One reduction gear is to serve in five places of a toy's three drives, 500,000 a year, turning on a 1.5 mm steel pin between thrust faces 5.7 mm apart. All teeth are of module 0.5 and 20°: it is driven by a 10-tooth pinion at 8.02 mm between centres, or by a one-start worm of 6 mm pitch diameter at 8.52 mm, whose axis lies 4.45 mm from the first thrust face; and it drives, within 3.2 mm of that face, a wheel of 28 teeth at 9.52 mm, 22 at 8.02 mm or 18 at 7.02 mm. It passes up to 14 mN m, runs at up to 2,000 rpm, and is greased once for life.

The centre distances settle the teeth. Less 0.02 mm of play, 8.02 mm against a 10-tooth pinion makes a wheel of 22, and 9.52 mm against 28 teeth makes a pinion of 10.

Acetal runs on a steel pin with one greasing and moulds to size, so wheel and pinion come out of the mould as one piece.

The wheel is 2.2 mm wide, centred on the worm. The pinion is 3.2 mm, wide enough to cover a 2.2 mm mating wheel while both gears float endways. At 14 mN m its teeth carry 5.6 N; over 2.2 mm of contact that is about 25 MPa at the root, under half of acetal's strength. The gaps have round bottoms, but these alone would meet the flanks at a sharp corner of about 45°, where the stress peaks. So each such corner has a radius of 0.1 mm, which fills it by only 0.01 mm and leaves the mating tips their room.

The teeth are thinned by 0.04 mm on each flank for backlash, and the bore is 1.6 mm, 0.1 mm over the pin.

The model, in build123d:

```python
"""Double gear. A pinion to suit the wheel that it drives, under a wheel of its own.

z = 0 is the pinion's free end, 0.15 mm from the first thrust face when the wheel is centred on the worm.
"""

import math
from build123d import *

LEAD_IN = 0.4  # chamfer at the bore's mouth, in the wheel's face
MODULE = 0.5
BORE_PLAY = 0.1
FOOT_R = 0.1  # radius in the corners between a gap's round bottom and the flanks
PIN = (1.5, 13.8)
WHEEL_Z, PINION_Z, WHEEL_W, PINION_W = 22, 10, 2.2, 3.2
MIDDLE_WHEEL = (28, MODULE, 0, WHEEL_W)


def sin(degrees):
    return math.sin(math.radians(degrees))


def cos(degrees):
    return math.cos(math.radians(degrees))


def tan(degrees):
    return math.tan(math.radians(degrees))


def turned(at, way, *corners):
    """A round body from the radius and height of each corner of its half section."""
    return Solid.revolve(Plane.XZ * polygon(*corners), 360, Axis.Z).moved(Plane(at, z_dir=way).location)


def bore(at, way, d, depth, draft=0):
    """A hole with a lead-in at its mouth; a draft narrows it from there."""
    return turned(at, way, (0, 0), (d / 2 + LEAD_IN, 0), (d / 2, LEAD_IN), (d / 2 - (depth - LEAD_IN) * tan(draft), depth), (0, depth))


def outline(runs, place=Vector):
    """A face from runs of points: two make a line, more a fair curve. Gaps are closed by lines."""
    runs, edges = [[place(*p) for p in run] for run in runs], []
    for run, following in zip(runs, runs[1:] + runs[:1]):
        if len(run) > 1:
            edges.append(Edge.make_line(*run) if len(run) == 2 else Edge.make_spline(run))
        if (run[-1] - following[0]).length > 1e-6:
            edges.append(Edge.make_line(run[-1], following[0]))
    return Face(Wire(edges))


def polygon(*corners, place=Vector):
    return outline([[corner] for corner in corners], place)


def toward(start, length, angle):
    return start[0] + length * cos(angle), start[1] + length * sin(angle)


def prism(face, plane, start, end):
    return Solid.extrude(plane.offset(start) * face, plane.z_dir * (end - start))


Z = Vector(0, 0, 1)


def tip_r(teeth, module=MODULE, shift=0):
    return module * (teeth / 2 + 0.95 + shift)


def toothed(teeth, z0, z1, module=MODULE, shift=0):
    """Involute teeth of 20 degrees, thinned for backlash, with one on +X. Each gap has a round bottom, and a radius where that meets the flanks."""
    pitch, tip = module * teeth / 2, tip_r(teeth, module, shift)
    base, foot, root = pitch * cos(20), pitch - (1 - shift) * module, pitch - (1.25 - shift) * module

    def half_angle(r):
        press = math.acos(min(1, base / r))
        return math.degrees((module * (math.pi / 4 + shift * tan(20)) - 0.04) / pitch + tan(20) - math.radians(20) - math.tan(press) + press)

    radii, edges = [base, (base + tip) / 2, tip], []
    for k in range(teeth):
        rise, fall = ([toward((0, 0), r, 360 * k / teeth + way * half_angle(r)) for r in radii[::-way]] for way in (-1, 1))
        feet = [toward((0, 0), foot, 360 * (k + n) / teeth + way * half_angle(base)) for n, way in ((0, -1), (0, 1), (1, -1))]
        edges += [Edge.make_line(feet[0], rise[0]), Edge.make_three_point_arc(*rise), Edge.make_line(rise[-1], fall[0]), Edge.make_three_point_arc(*fall), Edge.make_line(fall[-1], feet[1])]
        edges += [Edge.make_three_point_arc(feet[1], toward((0, 0), root, 360 * (k + 0.5) / teeth), feet[2])]
    body = prism(Face(Wire(edges)), Plane.XY, z0, z1)
    return body.fillet(FOOT_R, [edge for edge in body.edges().filter_by(Axis.Z) if abs(math.hypot(edge.center().X, edge.center().Y) - foot) < 0.01])


driven = MIDDLE_WHEEL
pinion_w = PINION_W
wheel = (WHEEL_Z, MODULE, 0, WHEEL_W)
pin = PIN

teeth, module, shift, width = wheel
with BuildPart() as gear:
    add([toothed(PINION_Z, 0, pinion_w, driven[1], -driven[2]), toothed(teeth, pinion_w, pinion_w + width, module, shift)])
    add(bore((0, 0, pinion_w + width), -Z, pin[0] + BORE_PLAY, pinion_w + width), mode=Mode.SUBTRACT)

result = gear.part
```
